- The track against which a peristaltic pump's rollers squeeze the tube. It swings to set the squeeze.
- Positions: (right, up) from the rotor axis, seen from the front.
- Rollers: eight, 45° apart, 10 mm across, on a 17 mm radius. One must always seal.
- Tube: 4 or 4.8 mm outside, wall 1.6 mm. At the middle setting the gap is 2.56 mm.
- Pivot: a 2 mm pin at (−35, 12), in a 4.2 mm slot in the left wall.
- Adjuster: a screw's 3 mm tip, at (17.5, 35) in the middle setting.
- Rest: a ledge from 23.6 to 26.5 mm right, 29.3 mm up. The empty bed lies on it, clear of the rollers.
- Room: 13 mm front to back; walls 30 mm left and 26.5 mm right; a roof above 36 mm.
- The tube pushes up with 60 N at the top.
- Wiped with water and ethanol.
- 2,000 a year.

The bed is a lever with a curved track. I mould it in glass-filled PPS, which is stiff and withstands ethanol. One slide forms the whole track, so no parting line crosses the tube's face.

- **Track:** radius 17 + 5 + 2.56 = 24.56 mm over 76°. With rollers every 45°, one is always on it. The ends flare outward, so each roller closes the tube gradually.
- **Kerbs:** 0.5 mm high, with 8.4 mm of flat between them, they keep the tube under the rollers.
- **Eye:** 3.9 mm wide, for the 4.2 mm slot. The pin takes 60 × 17.5 / 52.5 = 20 N.
- **Web:** it backs the 3 mm track. Taken alone, 8.4 mm deep at the top, it sees 20 × 35 × 6 / (3.9 × 8.4²) = 15 MPa, which is low.
- **Pad:** it takes the screw's 40 N. Its end lands on the ledge, with the kerbs nearly 0.4 mm clear of the rollers.

The model, in CadQuery:

```python
"""Bed. The flat track that the rollers press the tube against, between two kerbs that guide it."""

from math import cos, radians, sin
import cadquery as cq

ORBIT_R = 17
ROLLER_D = 10
TUBE_D = 4
TUBE_BORE = 0.8
WRAP = 38
BED_R = ORBIT_R + ROLLER_D / 2 + 0.8 * (TUBE_D - TUBE_BORE)  # the rollers close the tube to 0.8 of two walls
FORK = 4.2
BED_PIN = (-35, 12)
PIN_D = 2
BED_HALF = 5.8
BED_T = 3
BED_KERB = 0.5
BED_NOSE = (25, 32)
THUMB_X = 17.5
PAD_V = 35


def round_corners(sketch, corners):
    """Rounds the corners (x, y, radius) of the sketch that is being drawn."""
    for x, y, radius in corners:
        sketch.vertices(cq.selectors.NearestToPointSelector((x, y, 0))).fillet(radius).reset()
    return sketch


def outline(points):
    """A face through points (x, y), or (x, y, corner radius)."""
    corners = [p[:2] for p in points]
    sketch = cq.Sketch().polygon(corners + corners[:1])
    return round_corners(sketch, [p for p in points if len(p) == 3])


def polar(radius, angle):
    """A point at that angle to the right of straight up."""
    return cq.Vector(radius * sin(radians(angle)), radius * cos(radians(angle)), 0)


def flare(hand, turn):
    """A point on the flared end at the left (hand -1) or right (hand 1), after that turn."""
    return polar(BED_R + 16, hand * WRAP) - polar(16, hand * (WRAP - turn))


def track_line():
    """The arc over the rollers and its flared ends."""
    start = flare(-1, 24)
    return (
        cq.Workplane("XY")
        .moveTo(start.x, start.y)
        .threePointArc(flare(-1, 12), polar(BED_R, -WRAP))
        .threePointArc((0, BED_R), polar(BED_R, WRAP))
        .threePointArc(flare(1, 12), flare(1, 24))
        .wire()
    )


half, lean, track = BED_HALF, 0.06, track_line()
side = [(0, half - 1.6), (-BED_KERB, half - 1.1), (-BED_KERB, half), (BED_T - lean, half)]
outward = polar(1, 24 - WRAP)
along = polar(1, 24 - WRAP + 90)
bed = (
    cq.Workplane(cq.Plane(origin=flare(-1, 24), xDir=outward, normal=along))
    .polyline([(r, -z) for r, z in side] + [(BED_T, 0)] + side[::-1])
    .close()
    .sweep(track)
)

web = (
    outline([(-38.7, 8.5, 3.4), (-31, 8.5, 3), (-21, 17.5), (21, 17.5), (THUMB_X + 4.5, PAD_V - 1), (-8, PAD_V - 1, 25), (-26, 25, 10), (-31, 17, 3), (-38.7, 15.7, 3.4)])
    .circle(BED_R + 1, mode="s")
    .push([BED_PIN])
    .circle(PIN_D / 2 + 0.08, mode="s")
    .reset()
)
bed = bed.union(cq.Workplane("XY").placeSketch(web).extrude(FORK / 2 - 0.15, both=True))

pad = [(THUMB_X - 5, BED_NOSE[1], 0.5), BED_NOSE, (BED_NOSE[0], PAD_V, 0.5), (THUMB_X - 5, PAD_V, 0.5)]  # under the thumbscrew; its end is the nose
bed = bed.union(cq.Workplane("XY").placeSketch(outline(pad)).extrude(4.5, both=True))

result = bed
```
